Design the fixed axle of a track's front wheel. All positions are from the wheel's middle plane.

The wheel turns on two bronze bushes, which lie from 15 to 48 on each side and have a fitted bore of 34.94. Outside them, from 48.3 to 123, two slide blocks with 32 bores are slid on. Each carries an O-ring of 2 mm cord at 73, which must survive fitting. A 6 mm spring pin at 86 locks each block; both pins pass 10 mm to the same side of the axis.

The blocks are backed from 74 outward. Load on the wheel: 66 kN in steady reverse, 104 kN in a shock. The hollow between the bushes holds some 50 cm³ of oil, to be filled from outside with the wheel assembled.

Muddy outside, oil inside. 300 a year.

The bushes need a hard, smooth journal, so the axle is turned from 42CrMo4, quenched and tempered to a yield of 750 MPa, then induction hardened and ground to 34.85. Stubs of 31.96 slide into the blocks, and the shoulders locate them. It is 228 long and ends 9 mm inside the blocks.

Oil enters by a 9 mm bore from one end, shut by an M10 plug, and leaves by a 5 mm cross hole at 12, just short of the bush.

The pin holes start on small spot faces. Each lies in a waist of 31 with 15 degree ramps, so the O-ring passes clear of the edges.

Bending is the tight point. From the bush's centre to the backing is at least 42.5 mm: 33 kN gives 340 MPa or more in the journal. The shock gives 535 MPa or more, and still 474 MPa beneath a hard case of 2 mm, where C45 yields at about 430 MPa even if quenched and tempered. So C45 would be too weak for the shock, by 10% or more. 42CrMo4, with its yield of 750 MPa, bears the shock as long as the backing's force is centred no more than 91 mm out, so this axle still needs a shock test before release.

The part in build123d (millimetres):

```python
"""Idler axle, of 42CrMo4 quenched and tempered to a yield of 750 MPa, then induction hardened."""

from math import radians, sin, tan
from build123d import *

JOURNAL_D, JOURNAL_PLAY, JOURNAL_Z = 35, 0.15, 48.3  # the bushes close by 0.06 as they are pressed in
STUB_D = 32
STUB_PLAY = 0.04
CENTRE_HOLE = 4
OIL_HOLE, OIL_CROSS, OIL_CROSS_Z, PLUG_D, PLUG_L = 9, 5, 11, 10, 8
LOCK_PIN_Z, LOCK_PIN_X = 86, 10  # the pin passes beside the oil hole, and is driven right through to open the wheel
LOCK_SPOT_D, LOCK_SPOT_Y = 8, 6.5  # the spot face on which its hole starts, and the height of that above the shaft's axis
WAIST_D, WAIST_L, WAIST_RAMP = 31, 10, 15  # the shaft is relieved there, so that the slide block's O-ring passes clear of the hole's edges
LOCK_D = 6  # nominal diameter: that of the drilled hole
AXLE_L = 228


def outline(corners):
    """A closed outline through corners (x, y), or (x, y, radius) where one is rounded."""
    runs = []
    for before, here, after in zip(corners[-1:] + corners[:-1], corners, corners[1:] + corners[:1]):
        at, radius = Vector(*here[:2]), here[2] if len(here) > 2 else 0
        back, on = (Vector(*before[:2]) - at).normalized(), (Vector(*after[:2]) - at).normalized()
        half = radians(back.get_angle(on)) / 2
        crown = at + (back + on).normalized() * (radius / sin(half) - radius) if radius else None
        runs.append((at + back * (radius / tan(half)), crown, at + on * (radius / tan(half))))
    with BuildSketch() as sketch:
        with BuildLine():
            for (start, crown, end), following in zip(runs, runs[1:] + runs[:1]):
                if crown is not None:
                    ThreePointArc(start, crown, end)
                if (following[0] - end).length > 1e-6:
                    Line(end, following[0])
        make_face()
    face = sketch.sketch.face()
    return face if face.normal_at().Z > 0 else -face


def section(corners):
    """The half section (radius, z) of a round piece."""
    return Plane.XZ * outline(corners)


def mirrored(half, axis=1):
    """The corners of one half, followed by those of the other."""
    return half + [tuple(-v if k == axis else v for k, v in enumerate(corner)) for corner in reversed(half)]


def shaft_profile(length):
    stub = (STUB_D - STUB_PLAY) / 2
    return [((JOURNAL_D - JOURNAL_PLAY) / 2, JOURNAL_Z - 0.3), ((JOURNAL_D - JOURNAL_PLAY) / 2 - 0.3, JOURNAL_Z), (stub, JOURNAL_Z), (stub, length / 2 - 2),
            (stub - 1, length / 2)]


def waist_profile():
    """The relief over a lock pin's hole, from the shaft's end inward; both ramps run out above the stub."""
    low, high = WAIST_D / 2, STUB_D / 2 + 0.5
    run = (high - low) / tan(radians(WAIST_RAMP))
    return [(r, LOCK_PIN_Z + z) for r, z in mirrored([(high, WAIST_L / 2 + run), (low, WAIST_L / 2)])]


def lock_holes(far_pin):
    """x and z of a shaft's two lock pins."""
    return [(LOCK_PIN_X, LOCK_PIN_Z), (far_pin * LOCK_PIN_X, -LOCK_PIN_Z)]


length = AXLE_L
far_pin = 1

with BuildPart() as shaft:
    revolve(section(mirrored(shaft_profile(length) + [(0, length / 2)])), Axis.Z)
    for end in (1, -1):
        revolve(section([(r, end * z) for r, z in waist_profile()]), Axis.Z, mode=Mode.SUBTRACT)
    revolve(section([(0, length / 2), (PLUG_D / 2, length / 2), (PLUG_D / 2, length / 2 - PLUG_L - 2), (OIL_HOLE / 2, length / 2 - PLUG_L - 2),
                     (OIL_HOLE / 2, OIL_CROSS_Z - 2), (0, OIL_CROSS_Z - 2)]), Axis.Z, mode=Mode.SUBTRACT)
    revolve(section([(0, -length / 2), (CENTRE_HOLE * tan(radians(30)), -length / 2), (0, CENTRE_HOLE - length / 2)]), Axis.Z, mode=Mode.SUBTRACT)
    with BuildSketch(Plane.XZ):
        with Locations((0, OIL_CROSS_Z + 1)):
            Circle(OIL_CROSS / 2)
    extrude(amount=-JOURNAL_D, mode=Mode.SUBTRACT)
    with BuildSketch(Plane.XZ.offset(-LOCK_SPOT_Y)):
        with Locations(*lock_holes(far_pin)):
            Circle(LOCK_SPOT_D / 2)
    extrude(amount=-STUB_D / 2, mode=Mode.SUBTRACT)
    with Locations(*[Plane.XZ * Pos(x, z) for x, z in lock_holes(far_pin)]):
        Hole(LOCK_D / 2)

result = shaft.part
```
